- Front of a pulse generator; 1,500 yearly; wiped with ethanol.
- Datum: face plane, leaning back 5°; u right, v up from centreline, 91 mm above bench, 287.5 from case rear.
- Case opening 292.6 wide, z 15.5–124.5. Behind it a slot, y 275.2–279 at z 73, spans z 12–136, where draft brings its front wall back to y 278.35; side grooves below z 73.
- Keypad foil 265.4×100.4×0.26 at (0,-20), cut away over the windows and, for the sockets, left of u -79.7 below v -51.7. Keys, up to 19 mm, flex 0.45 at (-117,8/-9.5/-37), (-36/-62/-88,-43), (7,-44) plus 14.5 each way, (48/68/88,9/-11/-31/-51), (113,13).
- Windows, 1.5 thick: 132×43 at (-36,0); 20×9 at (114,-62).
- Control board 15.2 behind face; holes (-117,22) (-117,-23.5) (-75,-30) (-22,-30) (-22,-61) (33,-61) (58,-1) (78,-41) (127,-3) (127,-47).
- Sockets, 3 kV, 20 N: v -61, u -124/-104.95/-89. Seat 6.1×7, collar 8×1.5, barrel 20; 8 mm shrouds pass; mouths 15–25 deep.

Keys, windows and sockets are all located from this one moulding, in PC-ABS V0 because its wells insulate 3 kV.

- Tongues 256 mm wide and 3 mm thick stand in the case's slot, so the bezel needs no screws. Draft narrows the slot from 3.8 mm at mid-height to 3.15 mm at the tongues, which leaves them about 0.15 mm of play: they can't be made thicker. Ears in the side grooves keep it upright while the case is open.
- A field 0.5 mm deep takes the foil. The windows sit 1.5 mm deeper on a 1 mm rim, so the foil can cover their edges.
- Key openings exceed the keys, 18 mm for a 13 mm digit key, which lets the foil flex. The cursor openings merge into a cross.
- Ten bosses, 12.2 mm long behind the 3 mm wall, set the board's distance.
- Socket mouths lie 18.5 mm deep in 10 mm wells. Sleeves continue 9 mm past the seats to cover the leads.
- A 17.5 mm wide island, 1 mm proud of the face, surrounds the three sockets.

The part in CadQuery (millimetres):

```python
"""Bezel."""

from math import cos, radians, tan
import cadquery as cq

wall = 3
bottom = 9
seam = 73
upper_lean, lower_lean, end_lean = 1.5, 3.5, 0.6
mouth_l, mouth_step = 8, 0.3
barrel_l = 20
collar_h = 1.5
seat_d = 6
seat_l = 7
output_l = 18.5 + barrel_l + collar_h  # out of a finger's reach
sleeve_wall = 2
output_hood = 9
tilt, face_y, face_z = 5, 287.5, 91
bezel_half, bezel_top, bezel_foot, bezel_lean = 145.3, 33, -73, 2
field_size, field_y, field_deep = (266, 101), -20, 0.5
groove_y, tongue_half, tongue_top = 275.2, 128, 135.7
ear_half, ear_h, ear_t = 148, 13, 3.5  # in the side grooves, they keep the bezel upright with the cover off
display_x, aperture, window_size, window_t = -36, (128, 39), (132, 43, 1), 1.5
infrared_at, infrared_size, infrared_aperture = (114, -62), (20, 9, 2), (14, 4)
output_x, output_y, output_pitch, output_d, output_h, output_w = -124, -61, 19.05, 10, 1, 18  # standard 4 mm pair
output_spots = [(output_x + x, output_y) for x in (0, output_pitch, 35)]
arrow_out = 14.5
cursor = (7, -44)
digit_pitch = 20


def pos(x, y, turn=0):
    return cq.Location((x, y, 0), (0, 0, 1), turn)


key_places = {
    "Menu key": [pos(-117, y) for y in (8, -9.5, -37)],
    "Soft key": [pos(display_x - 26 * k, -43) for k in range(3)],
    "Arrow key": [pos(*cursor, a) * pos(0, arrow_out) for a in range(0, 360, 90)],
    "Enter key": [pos(*cursor)],
    "Digit key": [pos(48 + digit_pitch * i, 9 - digit_pitch * j) for j in range(4) for i in range(3)],
    "Pulse key": [pos(113, 13)],
}
emboss_h = 0.5
key_holes = {"Menu key": (21, 15.5, 0), "Soft key": (24, 17, 1.5), "Arrow key": (19, 29, -8), "Enter key": (19, 19, 0), "Digit key": (18, 18, 0),
             "Pulse key": (21, 21, 0)}  # width, height and offset of the bezel's openings, in which the foil flexes; the cursor's join to a cross
key_hole_r = 5
stem_top = 15
key_play = 0.2
control_gap = stem_top + key_play + field_deep - emboss_h - wall
control_screws = [(-117, 22), (-117, -23.5), (-75, -30), (-22, -30), (-22, -61), (33, -61), (58, -1), (78, -41), (127, -3), (127, -47)]


def slope(angle):
    return tan(radians(angle))


def both(x, y):
    return [(-x, y), (x, y)]


FRONT = cq.Location(cq.Plane((0, face_y, face_z), (-1, 0, 0), (0, cos(radians(tilt)), cos(radians(90 - tilt)))))
GROOVE = cq.Plane(FRONT.inverse * cq.Location(cq.Plane((0, groove_y, 0), (-1, 0, 0), (0, 1, 0))))  # the bezel's back rim


def frame_outline(half, sill, head, radius):
    """An outline across both shells, widest at the seam."""
    side = [(half - (seam - sill) * slope(lower_lean), sill), (half, seam), (half - (head - seam) * slope(upper_lean), head)]
    points = side + [(-x, z) for x, z in side[::-1]]
    return cq.Sketch().polygon(points + points[:1]).vertices("<Y or >Y").fillet(radius).reset()


def cone(z, height, d1, d2):
    """A round body from z, d1 across there and d2 across at its other end."""
    return cq.Workplane(obj=cq.Solid.makeCone(d1 / 2, d2 / 2, abs(height), cq.Vector(0, 0, z), cq.Vector(0, 0, height)))


def boss(z, height, d, taper=1):
    """A drafted round boss, d across at its free end."""
    return cone(z, height, d + 2 * abs(height) * slope(taper), d)


def cored(z, length, d):
    """A moulded hole, d across at half its depth, that narrows from its mouth at z."""
    rise = abs(length) * slope(end_lean)
    return cone(z, length, d + rise, d - rise)


def at_each(spots, body, z=0):
    """Copies of a body at all the spots."""
    return cq.Workplane(obj=cq.Compound.makeCompound([body.val().moved(cq.Location((x, y, z))) for x, y in spots]))


def sleeve(d, well_l, hood_l, grow=0):
    """The well that a socket stands in; grown by a wall, the sleeve round it."""
    body = boss(0, -well_l - grow, d - 2 * mouth_step + 2 * grow - 2 * well_l * slope(end_lean), end_lean)
    if grow:
        return (
            body.union(boss(-well_l, -seat_l - hood_l, seat_d + 2 * grow, end_lean))
            .cut(cored(-well_l - seat_l - hood_l, hood_l, seat_d + 0.4))
        )
    return (
        body.union(boss(0, -mouth_l, d - 2 * mouth_l * slope(end_lean), end_lean))
        .union(cq.Workplane("XY").circle(seat_d / 2).extrude(-well_l - seat_l))
    )


def output_sleeves(grow=0):
    return at_each(output_spots, sleeve(output_d, output_l, output_hood, grow), output_h)


apertures = {(display_x, 0): aperture, infrared_at: infrared_aperture}


def bezel_block(inset):
    """The bezel's solid; with an inset, the room behind it."""
    spread = 30 * slope(bezel_lean) - inset
    outline = frame_outline(bezel_half + spread, face_z + bezel_foot - spread, face_z + bezel_top + spread, 5 + spread)
    return (
        cq.Workplane("XY", origin=(0, -face_z, -30))
        .placeSketch(outline)
        .extrude(30 - inset, taper=bezel_lean)
        .faces(">Z")
        .edges()
        .fillet(1 if inset else 2)
    )


def rim_block(points, height):
    """A body that rises from the back rim, square to the bezel's face."""
    outline = cq.Wire.makePolygon([GROOVE.toWorldCoords(p) for p in points], close=True)
    return cq.Workplane(obj=cq.Solid.extrudeLinear(cq.Face.makeFromWires(outline), cq.Vector(0, 0, height)))


def pocket(w, h, r, depth):
    """A rounded rectangular cutter, down from the face."""
    return (
        cq.Workplane("XY", origin=(0, 0, -depth))
        .box(w, h, depth, centered=(True, True, False))
        .edges("|Z")
        .fillet(r)
    )


def make_bezel():
    tongue = (
        rim_block([*both(tongue_half, bottom + wall), *both(tongue_half, tongue_top)[::-1]], wall)
        .edges("|X")
        .edges(">Y")
        .edges(">Z")
        .chamfer(wall / 2)
    )
    ears = rim_block([*both(ear_half - ear_h * slope(lower_lean), seam - ear_h), *both(ear_half, seam)[::-1]], ear_t)
    bezel = (
        bezel_block(0)
        .intersect(cq.Workplane(GROOVE).rect(400, 400).extrude(100))
        .union(tongue)
        .union(ears)
        .cut(bezel_block(wall))
        .cut(pocket(*field_size, 2, field_deep).translate((0, field_y, 0)))
    )

    output_l_across = output_spots[2][0] - output_spots[0][0]
    output_base = (
        cq.Workplane("XY", origin=((output_spots[0][0] + output_spots[2][0]) / 2, output_y, -field_deep))
        .slot2D(output_l_across + output_w - 0.5, output_w - 0.5)
        .extrude(field_deep + output_h)
        .faces(">Z")
        .edges()
        .fillet(1)
    )
    bezel = bezel.union(output_base).union(output_sleeves(sleeve_wall)).cut(output_sleeves())

    for ((x, y), opening), (w, h, r) in zip(apertures.items(), (window_size, infrared_size)):
        bezel = bezel.cut(pocket(w + 0.4, h + 0.4, r + 0.2, field_deep + window_t).translate((x, y, 0)))
        bezel = bezel.cut(cq.Workplane("XY", origin=(x, y, 0)).rect(*opening).extrude(-wall))

    for kind, places in key_places.items():
        w, h, offset = key_holes[kind]
        hole = pocket(w, h, key_hole_r, wall).val()
        for at in places:
            bezel = bezel.cut(cq.Workplane(obj=hole.moved(at * pos(0, offset))))

    post = boss(-wall, -control_gap, 6).cut(cored(-wall - control_gap, control_gap, 2.4))
    return bezel.union(at_each(control_screws, post))


result = make_bezel()
```
